- Clamps a pool pole's sliding tube by closing a slit collet as it is screwed down by hand.
- Datum: the foot of the threaded sleeve on the outer tube; z up the pole.
- Sleeve: rounded thread, 30.0 mm over its crests and 28.5 at the root, 3 mm pitch, z 38 to 53. Its plain end, 28.5 mm across, reaches z 73.6. A shoulder at z 29.5 lies below.
- Collet: outside 26.6 mm at z 75.6, tapering to 24.0 at z 88.6.
- Sliding tube: 22.2 mm outside.
- Hand collar, pushed on from below: z 31.2 to 68, bore 33.9 mm at its top, narrowing 0.6° per side downward, with two 3.2 mm keyways, 14 mm long, at 18° and 198°.
- Next part above: z 120.
- Torque: up to 2 N m by hand. It must free the tube within a turn.
- Sun, sand and pool water; 50,000 a year.

The nut turns screwing into squeezing, so its bore matters most. Above the thread it narrows with the collet's own taper, 0.1 mm per side for each millimetre. Three quarters of a turn lifts it 2.25 mm and opens the clamp by about 0.2 mm all round, enough to free the tube.

The thread has four rounded turns. Their crests stand at 29.0 mm, which overlaps the sleeve's by 0.5 mm per side and leaves 0.25 mm at the root, which gives sand some room. I mould it in PP.

The outside is a barrel, 34 mm across under the flange, for the collar. Two keys carry the hand's torque: 2 N m / (2 × 17 mm) = 59 N each. The nut's foot is at z 31.7, so the shoulder below leaves room to tighten. A fluted cone closes the top at z 94.5, and its mouth clears the sliding tube by 0.3 mm per side.

CAD program (CadQuery, mm):

```python
"""Lower nut."""

import math
import cadquery as cq

DRAFT = 1
LEAST_DRAFT = 0.6
RUNNING = 0.3
TUBES = (25.4, 22.225, 19.05)
SLEEVE_TOP = 73.6
COLLAR_FOOT, COLLAR_TOP, NUT_TOP = 31.2, 68, 94.5  # the gap under the collar is left for tightening
COLLET_SLOPE = 0.1
FLUTES = 10  # round the cone
LOCK_PITCH, THREAD_ROOT, THREAD_DEPTH, THREAD_FLANK, THREAD_PLAY = 3, 1.55, 0.75, 40, 0.25  # the root is measured from the tube
NUT_THREAD = (39.7, 4)


def lean_in(height, draft=DRAFT):
    return abs(height) * math.tan(math.radians(draft))


def turned(points):
    """A profile of (radius, height) revolved about the Z axis."""
    return cq.Workplane("XZ").polyline(points).close().revolve(360, (0, 0, 0), (0, 1, 0))


def pin(d, start, end, draft=DRAFT):
    """A boss or core pin that is d across at its start and narrows toward its end."""
    return turned([(0, start), (d / 2, start), (d / 2 - lean_in(end - start, draft), end), (0, end)])


def thread_turns(foot, crest, start, turns):
    """Turns of a rounded ridge that stands from the radius foot to the radius crest."""
    way, flank = math.copysign(1, crest - foot), math.tan(math.radians(THREAD_FLANK))
    land, shoulder = 0.55, crest - way * 0.15
    base = land + abs(shoulder - foot) * flank
    path = cq.Workplane(obj=cq.Wire.makeHelix(LOCK_PITCH, LOCK_PITCH, crest))
    turn = (
        cq.Workplane("XZ")
        .moveTo(shoulder, land)
        .threePointArc((crest, 0), (shoulder, -land))
        .lineTo(foot, -base)
        .lineTo(foot, base)
        .close()
        .sweep(path, isFrenet=True)
    )
    return [turn.translate((0, 0, start + k * LOCK_PITCH)) for k in range(turns)]


NUT_FOOT = COLLAR_FOOT + 0.5
COLLAR_KEYS, COLLAR_KEY = 2, 3


def nut_barrel(k):
    """The keyed taper on which the collar is pressed; the sleeve below keeps it on its keys."""
    r = TUBES[k] / 2 + 4.3
    keys = (
        cq.Workplane("XY", origin=(0, 0, COLLAR_TOP))
        .polarArray(r, 180 / FLUTES, 360, COLLAR_KEYS)
        .rect(1.4, COLLAR_KEY)
        .extrude(-14, taper=LEAST_DRAFT)
    )
    return pin(2 * r, COLLAR_TOP, NUT_FOOT, LEAST_DRAFT).union(keys)


def nut_taper(k, z):
    return TUBES[k + 1] / 2 + 2.4 - COLLET_SLOPE * (z - SLEEVE_TOP)


NUT_THROAT = NUT_TOP - 1.5
k = 0

r, mouth = TUBES[k] / 2, TUBES[k + 1] / 2 + RUNNING
root = r + THREAD_ROOT + THREAD_DEPTH + 0.08
nut = nut_barrel(k).union(
    turned([(0, COLLAR_TOP), (r + 5.3, COLLAR_TOP), (r + 5.28, COLLAR_TOP + 1.8), (r + 1.1, NUT_TOP), (0, NUT_TOP)])
)

flute = pin(6, NUT_TOP, COLLAR_TOP + 2).val()
nut = nut.cut(cq.Workplane("XY").polarArray(r + 6.2, 0, 360, FLUTES).eachpoint(lambda loc: flute.moved(loc)))

thread_top, step, neck = NUT_THREAD[0] + (NUT_THREAD[1] + 1) * LOCK_PITCH, SLEEVE_TOP + 1.8, r + THREAD_ROOT + RUNNING
nut = nut.cut(
    turned([
        (0, NUT_FOOT),
        (root + 0.6, NUT_FOOT),
        (root + lean_in(thread_top - NUT_FOOT), NUT_FOOT + 0.8),
        (root, thread_top),
        (neck, step - 0.8),
        (nut_taper(k, step), step),
        (nut_taper(k, NUT_THROAT - 1), NUT_THROAT - 1),
        (mouth, NUT_THROAT),
        (mouth + 0.2, NUT_TOP),
        (0, NUT_TOP),
    ])
)
for turn in thread_turns(root + 0.35, r + THREAD_ROOT + THREAD_PLAY, *NUT_THREAD):
    nut = nut.union(turn)

result = nut
```
